- Floor of a small racing quadcopter's frame. Four arms lie on it and the battery is strapped beneath.
- Datum: centre of the craft, x sideways, y aft.
- M3 screws come up through it at (±17.75, ±30) and (±15.25, ±15.25) into the arms and the parts above.
- A 20 mm battery strap goes round it at y = 0, where the frame may be 40 mm wide.
- Two battery pads, 23 mm across and 20 mm along the craft, stick to its underside at y = ±23.
- Two upright camera plates, 2 mm thick, stand at x = ±11.9. Each has a tab 4 mm long, centred at y = -38.5, that must be located here.
- Loads: each arm's motor lifts with 8.5 N, 90 mm from the centre. The battery pulls down with 13 N; strap tension is 30 N.
- Outdoor use, frequent hard landings.
- 1,000 a year.

Everything this plate locates lies in one plane, so it is a flat 2 mm sheet of phenolic laminate, routed. The sheet needs no forming and insulates the wiring above it.

The outline is 44.4 mm wide, which leaves 2.8 mm of material outside the outer screw holes. At the strap it narrows to 40 mm over a length of 22 mm, so a 20 mm strap drops in and can't creep along the craft. All eight screw holes are 3.2 mm.

The nose runs forward to y = -42.5 to hold the camera plates. Their slots are 4.1 × 2.1 mm, 0.1 mm larger than the tabs. A round cutter can't leave square corners, so each slot has a 1.6 mm wide relief across both ends, and the tab seats fully. About 1.8 mm remains between slot and edge. A 15 × 3 mm slot crosses the nose between them. The underside is otherwise plain, so the pads stick flat.

The model, in build123d:

```python
"""Lower plate."""

from build123d import *

LOWER_T = 2
SIDE_T = 2
POST_X = 17.75
POST_Y = 30
STACK = 30.5
M3_HOLE = 3.2
WAIST_X = 20
NOSE_Y = -42.5
NOSE_SLOT = (15, 3)
NOSE_SLOT_Y = -36.8
RELIEF = 1.6  # dog-bones and the narrowest cuts, for a 1.5 mm cutter
TAB_PLAY = 0.1
FOOT_TAB = 4
FOOT_TAB_Y = -38.5
LOWER_HALF = [(15.3, NOSE_Y, 1.5), (15.6, -38.8, 2), (22.2, -34.5, 4), (22.2, -11.3, 0.6), (WAIST_X, -11, 1.3),
              (WAIST_X, 11, 1.3), (22.2, 11.3, 0.6), (22.2, 34, 4), (14, 37, 4)]
ROTORS = {  # side, end, hand (1: anticlockwise from above), angle of the first blade
    "front left": (1, -1, -1, -19), "front right": (-1, -1, 1, -45), "rear right": (-1, 1, -1, 39), "rear left": (1, 1, 1, 12)}
CAMERA_W = 21.8
SIDE_X = (CAMERA_W + SIDE_T) / 2
QUADRANTS = [(side, end) for side, end, _, _ in ROTORS.values()]
POSTS = [(side * POST_X, end * POST_Y) for side, end in QUADRANTS]
STACK_HOLES = [(side * STACK / 2, end * STACK / 2) for side, end in QUADRANTS]


def rounded(corners):
    """A face through (x, y, radius) corners."""
    with BuildSketch(mode=Mode.PRIVATE) as face:
        with BuildLine():
            Polyline([corner[:2] for corner in corners], close=True)
        make_face()
        for x, y, radius in corners:
            if radius:
                fillet(face.vertices().sort_by_distance((x, y, 0))[0], radius)
    flat = face.sketch.face()
    return flat if flat.normal_at().Z > 0 else -flat


def both_sides(half):
    return half + [(-x, *rest) for x, *rest in reversed(half)]


def pair(x, y):
    return (x, y), (-x, y)


def tab_slot(tab):
    """The slot for a tab of the camera plate, with a relief across each end."""
    length = tab + TAB_PLAY
    with BuildSketch(mode=Mode.PRIVATE) as slot:
        Rectangle(SIDE_T + TAB_PLAY, length)
        with GridLocations(0, length - RELIEF, 1, 2):
            SlotCenterToCenter(SIDE_T + TAB_PLAY, RELIEF)
    return slot.sketch


with BuildPart() as plate:
    with BuildSketch():
        add(rounded(both_sides(LOWER_HALF)))
        with Locations(*pair(SIDE_X, FOOT_TAB_Y)):
            add(tab_slot(FOOT_TAB), mode=Mode.SUBTRACT)
        with Locations((0, NOSE_SLOT_Y)):
            SlotOverall(*NOSE_SLOT, mode=Mode.SUBTRACT)
    extrude(amount=LOWER_T)
    with Locations(*POSTS, *STACK_HOLES):
        Hole(M3_HOLE / 2)

result = plate.part
```
